- This is the fixed rear half of a blast cabinet's roof. It carries the hinge of a sloping lid in front of it and forms the upper part of the lid's seal.
- Measure forward from the cabinet's rear face, and sideways from its centre.
- It rests on level 25 mm wall flanges, all in one plane: along both sides, out to ±457 mm, and along the rear. These have 8.5 mm holes for M6 weld studs: at ±444 mm, 35, 150 and 265 mm forward; and 13 mm forward at 0, ±190 and ±380 mm.
- At 315 mm forward the side walls' edges turn down at 40°, with flanges that leave 864 mm between them. The lid's foam, 25 mm wide, lands on that slope between 8 and 34 mm below the turn.
- Hinge: nine M6 bolts 281 mm forward, at 96 mm pitch about the centre.
- Loads: a 5 kg lid, and about 90 N upward from the foam at the hinge.
- Grit inside, 2,000 a year.

The roof is one piece of 1.2 mm DC01, laser-cut, folded once and powder-coated. The flat part is 914 × 313.6 mm and covers the wall flanges out to their outer faces.

The front edge folds down by 40° into a 42 mm lip, in plane with the side walls' sloping flanges. The foam then meets one continuous face, with about 6 mm of lip to spare below it. The fold also stiffens the edge nearest the hinge, which has no wall under it. The lip stops 26 mm short of each side, so it is 862 mm wide and drops between the side flanges with 1 mm at each end.

The only holes are the nine 6.6 mm ones for the hinge. The wall joints use studs welded to the underside, so they need no holes through the roof. The sides and rear stay unfolded and simply lie on the flanges.

The part in OpenSCAD (millimetres):

```openscad
/*
Top panel, drawn upside down: z = 0 is its outer face, and z points down into the cabinet.

y = 0 is the middle of the cabinet's depth; the rear face is at y = 305, and forward is -y.
HEIGHT, LID_EDGE_Z and seat_z are heights above the floor.
*/

$fn = 96;

T = 1.2;
FLANGE = 25;
M6_HOLE = 6.6;
WIDTH = 914;
DEPTH = 610;
HEIGHT = 1424;
SEAT_W = 36;  // the front wall's sloping lip; this panel's is 6 longer
SEAL = 8.2;
LEAF_HOLE = 14;
LID_HINGE_Y = 10;
LID_BOLT_PITCH = 96;
LID_BOLTS = 9;
SLOPE = 40;
LID_EDGE_Z = 1184;
LID_GAP = 3;
LID_EDGE_Y = -DEPTH / 2 - LID_GAP - T;
BEND_STEPS = 12;

// Height of the sloping face that the lid's foam presses on.
function seat_z(y) =
    LID_EDGE_Z + (y - LID_EDGE_Y) * tan(SLOPE) - (T + SEAL) / cos(SLOPE);

function seat_y(z) = (z - seat_z(0)) / tan(SLOPE);

setback = 2 * T * tan(SLOPE / 2);
bend_y = seat_y(HEIGHT) + setback;
leg = SEAT_W + 6 - setback;
span = WIDTH - 2 * (FLANGE + 1);

// Point [y, z] on the bend, or further along the flange that leaves it.
function bent(radius, angle, along = 0) = [
    bend_y - radius * sin(angle) - along * cos(angle),
    2 * T - radius * cos(angle) + along * sin(angle)
];

module sheet() {
    translate([-WIDTH / 2, bend_y, 0])
        cube([WIDTH, DEPTH / 2 - bend_y, T]);
}

// The lip's root runs on into the sheet by T.
module lip() {
    rotate([90, 0, 90])
        linear_extrude(height = span, center = true)
            polygon([
                [bend_y + T, 0],
                for (i = [0 : BEND_STEPS]) bent(2 * T, SLOPE * i / BEND_STEPS),
                bent(2 * T, SLOPE, leg),
                bent(T, SLOPE, leg),
                for (i = [0 : BEND_STEPS]) bent(T, SLOPE * (1 - i / BEND_STEPS)),
                [bend_y + T, T]
            ]);
}

module lid_bolts() {
    for (i = [0 : LID_BOLTS - 1])
        translate([(i - (LID_BOLTS - 1) / 2) * LID_BOLT_PITCH, LID_HINGE_Y + LEAF_HOLE, -T])
            cylinder(d = M6_HOLE, h = 3 * T);
}

module top_panel() {
    difference() {
        union() {
            sheet();
            lip();
        }
        lid_bolts();
    }
}

top_panel();
```
